The moving iron of a small 12 V relay closes the magnetic circuit and carries a contact spring with it. Take x = 0 on the axis of the coil's core and z = 0 at the iron's underside when pulled in. The core is 4 mm thick and ends in a 6.5 mm pole, whose top is at z = 0 and is domed to a radius of 150 mm, so that the iron does not lie flat on it and stick. The yoke's edge, also at z = 0, runs from x = 6.8 to 8.3 between two horns 8.4 mm apart and 1.8 mm high. The iron rocks 2.5° on this edge. A spring 0.1 mm thick lies on its top face and bends down behind the yoke with a 0.3 mm inside radius, starting at x = 8.0. The spring's free end carries a contact 4 mm wide at x = -7.3 and must be able to flex. The iron must not slide off under shock or stay stuck when the coil is off. Each unit has two, so 100,000 are made a year.

The flux of a 4 mm core, 12.6 mm² in section, has to cross to the yoke without a narrow place. A plate 8 mm wide and 1.5 mm thick gives 12 mm². It is blanked from low-carbon steel, then annealed so that it keeps little magnetism, and nickel plated.

The plate runs from x = -3.5, just past the pole, to x = 8.0, where the spring's bend begins. Its nose stops 1.8 mm short of the contact, which leaves the spring free to flex there. Between the horns it has 0.2 mm of play a side.

Two lobes widen it to 10.8 mm just in front of the horns, with a gap of 0.2 mm, and keep it from sliding back under shock.

Two pegs of 1.8 mm, half-sheared out of the plate, go through the spring and are staked over it, so no separate rivets are needed. They leave dents in the underside, which cost a little of the pole's area.

The part in CadQuery (millimetres):

```python
"""Armature."""

import cadquery as cq

IRON_T = 1.5
IRON_W = 8
YOKE_X = 6.8
PEG_D = 1.8
PEG_H = 0.75
PEG_HEAD_D = 2.7
ARMATURE_NOSE = -3.5
ARMATURE_PEG_X = -1.5
ARMATURE_PEG_Y = 2.05
LOBE_L = 2.3
LOBE_Y = 5.4
LEAF_T = 0.1
LEAF_R = 0.3
PIVOT_X = YOKE_X + IRON_T - LEAF_R


def mirrored_y(half):
    """Corners on one side of the x axis, and their mirror images."""
    return half + [(x, -y) for x, y in half[::-1]]


def make_pegs(plane, y):
    """Two half-sheared pegs that are staked over the leaf spring."""
    points = [(0, -y), (0, y)]
    stems = cq.Workplane(plane).pushPoints(points).circle(PEG_D / 2).extrude(LEAF_T)
    heads = (
        cq.Workplane(plane)
        .workplane(offset=LEAF_T)
        .pushPoints(points)
        .circle(PEG_HEAD_D / 2)
        .extrude((PEG_H - LEAF_T) * (PEG_D / PEG_HEAD_D) ** 2)
    )
    return stems.union(heads)


LOBE_END = YOKE_X - 0.2  # two lobes stand before the horns and keep the armature from sliding back under shock
ARMATURE = mirrored_y([(ARMATURE_NOSE, -IRON_W / 2), (LOBE_END - LOBE_L, -IRON_W / 2), (LOBE_END - LOBE_L, -LOBE_Y),
                       (LOBE_END, -LOBE_Y), (LOBE_END, -IRON_W / 2), (PIVOT_X, -IRON_W / 2)])

armature = (
    cq.Workplane("XY")
    .polyline(ARMATURE)
    .close()
    .extrude(IRON_T)
    .edges("|Z").edges("<X").fillet(0.8)
    .edges("|Z").edges("<Y or >Y").fillet(0.5)
)
armature = armature.union(make_pegs(cq.Plane((ARMATURE_PEG_X, 0, IRON_T)), ARMATURE_PEG_Y))
armature = armature.cut(
    cq.Workplane("XY")
    .pushPoints([(ARMATURE_PEG_X, -ARMATURE_PEG_Y), (ARMATURE_PEG_X, ARMATURE_PEG_Y)])
    .circle(PEG_D / 2)
    .extrude(PEG_H)
)

result = armature
```
